- Joins the two upright rails under a transformer's core, so that they cannot sway sideways.
- Datum: midway between the rails, level with their feet, in the core's middle plane.
- Rails: flat steel faces at x ±208, 200 mm high. Each has M8 holes in the middle plane at heights 20 and 180.
- The rails stand on rubber, 10 mm above a thin sheet floor. The brace must not touch the floor, or it would pass the hum on.
- The core's frame begins at height 200.
- Cooling air rises through slots in the floor between the rails and must not be blocked.
- Worst load, on the truck: 2,300 N sideways from core and coils. Each rail takes 1,150 N at its top and the same at its foot, in opposite directions.
- Inside a rainproof, ventilated cabinet outdoors.
- 2,000 a year.

Each rail is pushed one way at the top and the other way at the foot, which turns it with 1,150 N x 200 mm = 230 N m. The brace has to resist that turning at both ends. A thin tie would not; a deep upright plate with two bolts at each rail does. With the bolts 160 mm apart, each carries 230/0.16 = 1,440 N.

The plate is 185 mm high and spans the 416 mm between the rails. Its lower edge stays 17.5 mm above the floor, and its upper edge 7.5 mm below the core's frame. Standing on edge, it puts only 3.42 mm of thickness in the way of the rising air.

Its ends are folded into 35 mm flanges that lie flat on the rails. The 9 mm holes are 20 mm from the plate's outer face, so the flanged nuts clear the bend.

It is 3.42 mm S235, laser-cut, folded and powder-coated. I estimate up to 220 MPa beside the bolts, close to the yield of 235, so this joint must be tested.

The part in build123d (millimetres):

```python
"""Rail brace. The origin is at mid-height on the plate's outer face: 100 above the rails' feet, and 20 toward -y from the core's middle plane."""

from build123d import *

PLATE, PLATE_R = 3.42, 3.5  # thickness of the steel and its inside bend radius
M5 = 5
M6 = 6
M8 = 8
M10 = 10
CLEAR = {M5: 5.5, M6: 6.6, M8: 9, M10: 11}
CHANNEL_X = 208
BRACE_H, BRACE_FLANGE, BRACE_GAUGE, BRACE_BOLT_PITCH = 185, 35, 20, 160  # it joins the rails, so that the core cannot sway sideways


def folded(points, thickness, radius, left=1.0):
    """Section of bent sheet along the points, with that share of its thickness on their left, and that inside radius."""
    line = [Vector(*p) for p in points]
    ways = [(b - a).normalized() for a, b in zip(line, line[1:])]
    normals = [Vector(-w.Y, w.X) for w in ways]
    mitres = [normals[0], *((a + b) / (1 + a.dot(b)) for a, b in zip(normals, normals[1:])), normals[-1]]
    right_face = [p - m * thickness * (1 - left) for p, m in zip(line, mitres)]
    left_face = [p + m * thickness * left for p, m in zip(line, mitres)]
    with BuildSketch() as section:
        Polygon(*right_face, *left_face[::-1], align=None)
        for on_right, on_left, a, b in zip(right_face[1:], left_face[1:], ways, ways[1:]):
            inner, outer = (on_left, on_right) if a.cross(b).Z > 0 else (on_right, on_left)
            fillet(section.vertices().sort_by_distance(inner)[0], radius)
            fillet(section.vertices().sort_by_distance(outer)[0], radius + thickness)
    return section.sketch


with BuildPart() as brace:
    with BuildSketch():
        add(folded([(-CHANNEL_X, BRACE_FLANGE), (-CHANNEL_X, 0), (CHANNEL_X, 0), (CHANNEL_X, BRACE_FLANGE)], PLATE, PLATE_R))
    extrude(amount=BRACE_H / 2, both=True)
    with BuildSketch(Plane.YZ):
        with Locations((BRACE_GAUGE, 0)):
            with GridLocations(0, BRACE_BOLT_PITCH, 1, 2):
                Circle(CLEAR[M8] / 2)
    extrude(amount=CHANNEL_X, both=True, mode=Mode.SUBTRACT)

result = brace.part
```
